- Pushes oil out of a hand pump at up to 650 bar, which loads it with 65 MPa x 95 mm² = 6.2 kN.
- Datum: the axis of the 5.9 mm pin that joins it to the handle's socket, at the bottom of the 19.4 mm stroke.
- Barrel: honed bore of 11 mm, its mouth 7.5 mm and its floor 63 mm below the datum.
- Seal: an O-ring 8 x 1.8 mm and a split back-up ring 8 x 11 x 1 mm.
- The socket's two cheeks are 6.5 mm apart. When the handle is raised by 49°, their lower edges reach 17.6 mm below the pin beside the plunger. The handle passes 10 mm above the pin's axis.
- At the top of the stroke the linkage meets a stop. Pulling on then pushes the plunger sideways, with the pin 27 mm out of the barrel.
- Quantity: 3,000 a year.

It slides in a seal at 650 bar and gets bent at the end of each hard upstroke, so it is 42CrMo4, turned, hardened right through and ground. Hardening only the skin would leave a soft core where the tongue bends.

The ground diameter is 10.96 mm, a gap of 0.02 mm a side in the bore. The seal's groove starts 3 mm from the lower end. It is 8 mm across, which squeezes the 1.8 mm cord to 1.5 mm, and 3.4 mm wide to hold the back-up ring above the O-ring, on the side away from the oil.

Two milled flats leave a 6 mm tongue between the cheeks. It runs to 19 mm below the pin, past the 17.6 mm that the cheeks reach, with 1 mm radii at its roots. Above the pin it ends at 7 mm, so its corners stay within 9 mm of the axis and clear the handle. The pin bears with 6.2 kN / (6 x 5.9 mm) = 175 MPa.

The lower end stops 2 mm above the barrel's floor.

The part in OpenSCAD (millimetres):

```openscad
// Plunger. Origin on its pivot.

$fn = 96;

SMALL_GROOVE_W = 2.4;
SMALL_GROOVE_H = 1.5;
PUMP_D = 24;
PLUNGER_D = 11;
PLUNGER_Z = 17;
PLUNGER_PLAY = 0.04;
PLUNGER_GROOVE_Z = 3;
PLUNGER_BACKUP_T = 1;
TONGUE_ABOVE = 7;
TONGUE_BELOW = 19;
TONGUE_ROOT_R = 1;
PIVOT_Z = 78;
PIVOT_D = 6;
LINK_T = 6;
CHAMFER = 0.5;
eps = 0.01;

// A washer, gasket, groove or tube, standing on z = 0.
module make_ring(bore, outside, t) {
    linear_extrude(t)
        difference() {
            circle(d = outside);
            circle(d = bore);
        }
}

// A cylinder standing on z = 0, with both its rims chamfered.
module chamfered_cylinder(r, h, c) {
    rotate_extrude()
        polygon([[0, 0], [r - c, 0], [r, c], [r, h - c], [r - c, h], [0, h]]);
}

module rounded_rectangle(w, h, r) {
    offset(r = r)
        square([w - 2 * r, h - 2 * r], center = true);
}

module plunger() {
    difference() {
        translate([0, 0, PLUNGER_Z - PIVOT_Z])
            chamfered_cylinder((PLUNGER_D - PLUNGER_PLAY) / 2, TONGUE_ABOVE + PIVOT_Z - PLUNGER_Z, CHAMFER);

        translate([0, 0, PLUNGER_Z + PLUNGER_GROOVE_Z - PIVOT_Z])
            make_ring(PLUNGER_D - 2 * SMALL_GROOVE_H, PUMP_D, SMALL_GROOVE_W + PLUNGER_BACKUP_T);

        // Two flats leave a tongue between the socket's cheeks
        rotate([90, 0, 0])
            linear_extrude(2 * PLUNGER_D, center = true)
                for (side = [-1, 1])
                    translate([side * (LINK_T + PLUNGER_D) / 2, 0])
                        rounded_rectangle(PLUNGER_D, 2 * TONGUE_BELOW, TONGUE_ROOT_R);

        rotate([0, 90, 0])
            cylinder(d = PIVOT_D, h = LINK_T + 2 * eps, center = true);
    }
}

plunger();
```
